A single-use sampling line ends in a socket, which this plug keeps shut until the line is connected. Gloved fingers pull it out while a latch is pressed, and may push it back.

Depths run from the socket's outer face, where the plug stops. The mouth is 10.4 mm wide. From 7 mm down the bore is 9.5 mm, with its floor at 16.8 mm. The sprung latch lies 2.7 to 5.7 mm deep, its edge 3.3 mm from the axis on one side, ramped outward to 4.2 mm.

The socket also takes the process insert: 9.2 mm nose, 6.4 mm waist, 7 × 1.5 mm O-ring, 16 mm from stop face to tip.

Expect 0.3 bar, a 20 N tug in any direction, -40 to 70 °C, 40 kGy, ethanol wipes and 30 days against sterile liquid. Our presses do not fill stiff clear plastics under 1 mm. We need 20,000 a year.

The socket is made for the process insert, so the plug copies that insert's nose. It is round, and locks at any angle to the latch. I choose injection-moulded PC for stiffness; its ethanol resistance is to be tested.

The nose tapers at 25° to 6.5 mm, enters inside the latch's edge and cams it aside. The latch then catches 4.6 − 3.3 = 1.3 mm of shoulder. A 7.2 mm groove floor squeezes the O-ring from 1.5 to (9.5 − 7.2)/2 = 1.15 mm, or 23%.

A blind core from the grip end avoids a thick nose that could sink under the seal. It leaves 2 mm at the tip and 1.2 mm at the waist, which still fills. There, 20 N sideways at the grip's end gives a nominal 20 × 20/22 = 18 MPa.

The grip flares from 9.8 to 14 mm, for gloves to pull against. Groove and waist need a mould parted along the axis. Its seam crosses the groove, so the halves match within 0.02 mm and the flash is tumbled off.

CAD program (CadQuery, mm):

```python
"""Plug. z = 0 lies 19 mm deep from the socket's outer face, and z rises toward the grip."""

import math
import cadquery as cq

PLAY = 0.2
FACE_Z = 19
SLOT_Z = 13.2
STOP_D, STOP_T, GRIP_D, FLARE_D, FLARE_Z, PLUG_END = 15.4, 1.7, 9.8, 14, 25, 33.3
MOUTH_D = 10.4
NOSE_D, NOSE_Z, NOSE_LEAD, CAM_ANGLE, WAIST_D, PILOT_LEAD = 9.2, 3, 2.9, 25, 6.4, (15.4, 17.6)
GLAND_D = 7.2
GLAND_Z = 6.8
GLAND_W = 2.1
CAM = math.tan(math.radians(CAM_ANGLE))


def revolved(*points):
    """An outline of (radius, z) or (radius, z, corner radius), revolved about Z."""
    outline = cq.Sketch().polygon([p[:2] for p in points + points[:1]])
    for r, z, corner in (p for p in points if len(p) == 3):
        outline = outline.vertices(cq.selectors.NearestToPointSelector((r, z, 0))).fillet(corner).reset()
    return cq.Workplane("XZ").placeSketch(outline).revolve()


nose, gland, waist, stop, grip, flare = (d / 2 for d in (NOSE_D, GLAND_D, WAIST_D, STOP_D, GRIP_D, FLARE_D))
pilot, stop_top = MOUTH_D / 2 - 0.15, FACE_Z + STOP_T
body = revolved((0, NOSE_Z), (nose - NOSE_LEAD * CAM, NOSE_Z, 0.5), (nose, NOSE_Z + NOSE_LEAD), (nose, GLAND_Z), (gland, GLAND_Z, 0.3),
                (gland, GLAND_Z + GLAND_W, 0.3), (nose, GLAND_Z + GLAND_W), (nose, SLOT_Z - PLAY), (waist, SLOT_Z - PLAY),
                (waist, PILOT_LEAD[0]), (pilot, PILOT_LEAD[1]), (pilot, FACE_Z), (stop, FACE_Z + 0.1), (stop, stop_top - 0.1, 0.6),
                (grip, stop_top + 0.2, 0.6), (grip, FLARE_Z), (0, FLARE_Z))

# flared grip
bell_w, bell_h = flare - grip, PLUG_END - 1.4 - FLARE_Z
bell_r = (bell_w**2 + bell_h**2) / (2 * bell_w)  # leaves the grip upright
bell = (
    cq.Workplane("XZ")
    .moveTo(0, FLARE_Z)
    .lineTo(grip, FLARE_Z)
    .radiusArc((flare, PLUG_END - 1.4), bell_r)
    .radiusArc((flare - 1, PLUG_END), -1)
    .lineTo(0, PLUG_END)
    .close()
    .revolve()
)

bore = revolved((0, PLUG_END), (flare - 2, PLUG_END), (grip - 1.3, PLUG_END - 4, 4), (grip - 1.6, stop_top), (waist - 1.2, PILOT_LEAD[0]),
                (waist - 1.35, NOSE_Z + 2, 1), (0, NOSE_Z + 2))

result = body.union(bell).cut(bore)
```
